- Closes the rear end of a cart below its frame and carries two service fittings. Datum: u from the middle, to the right seen from outside; z from the floor.
- Space: 1,800 mm between the corner posts, under a frame edge at z = 448. Floor clearance at least 50 mm.
- Fixing points: M6 threads at u = ±335 and ±870, z = 86 and 420.
- Three M63 cable glands pass through at u = -170, 0 and 170, z = 188.
- Battery isolator: 52 mm barrel at u = -430, z = 215.
- Brake-release spindle: 24 mm collar at u = -430, z = 380, its frame held by M6 screws 28 mm either side. Turning it takes about 2 N m.
- Once the control box and the pendant's box in front of it are off, a fitter takes the part off alone. 60 a year.

Nothing here carries real load, so weight and access decide. I use a flat laser-cut sheet of 3 mm S235, 1,798 x 384 mm, which comes to about 16 kg, a load for one person. It hangs from z = 60 to 444: 4 mm below the frame and 1 mm clear of each corner.

The eight fixing holes are 8 mm for M6, so the sheet still goes on if a thread sits a little off. The gland holes are 64 mm, the isolator's 52.3, and the spindle's 26, so the collar turns without touching.

All openings are round and cut in the same pass as the outline. There are no bends; the fixing points hold the sheet flat.

The part in build123d (millimetres):

```python
"""Box skirt, drawn lying flat: x is the brief's u, y is its z from the floor, and the outer face is up."""

from build123d import *

WIDTH = 2000
CORNER_R = 100
DECK_Z, DECK_T, FLOOR_GAP = 700, 12, 60
UNDER = DECK_Z - DECK_T
BAND_H = 240
BAND_Z = UNDER - BAND_H
END_L = WIDTH - 2 * CORNER_R
SHEET = 3
SEAM = 4
SKIRT_H = BAND_Z - SEAM - FLOOR_GAP
END_POSTS = (-870, -335, 335, 870)
SCREW_ROWS = (86, 420)
SKIRT_FITTINGS = {"isolator": (-430, 215), "release": (-430, 380)}
CLEAR = {4: 4.5, 5: 5.5, 6: 6.6, 8: 9, 10: 11, 12: 12.5, 16: 17.5, 20: 22}
RELEASE_COLLAR = (24, 17)
RELEASE_SCREW = 28
BOX_Z = 130
GLANDS = (-170, 0, 170)
GLAND_V = 58
GLAND_D = 63
GAUGE_D = 52
PANEL_PLAY = 0.3


def rod(d, z0, z1, mode=Mode.ADD, at=((0, 0),)):
    with Locations(*[(x, y, (z0 + z1) / 2) for x, y in at]):
        Cylinder(d / 2, abs(z1 - z0), mode=mode)


def holes(d, z0, z1, at=((0, 0),)):
    rod(d, z0, z1, Mode.SUBTRACT, at)


def skirt_blank(length, posts):
    with BuildSketch() as blank:
        with Locations((0, FLOOR_GAP + SKIRT_H / 2)):
            RectangleRounded(length - 2, SKIRT_H, 2)
        with Locations(*[(x, z) for x in posts for z in SCREW_ROWS]):
            Circle(4, mode=Mode.SUBTRACT)
    return blank.sketch


with BuildPart() as part:
    extrude(skirt_blank(END_L, END_POSTS), SHEET)
    holes(GLAND_D + 1, 0, SHEET, [(u, BOX_Z + GLAND_V) for u in GLANDS])
    holes(GAUGE_D + PANEL_PLAY, 0, SHEET, [SKIRT_FITTINGS["isolator"]])
    with Locations(SKIRT_FITTINGS["release"]):
        Hole(RELEASE_COLLAR[0] / 2 + 1, SHEET)
        with GridLocations(2 * RELEASE_SCREW, 0, 2, 1):
            Hole(CLEAR[6] / 2, SHEET)

result = part.part
```
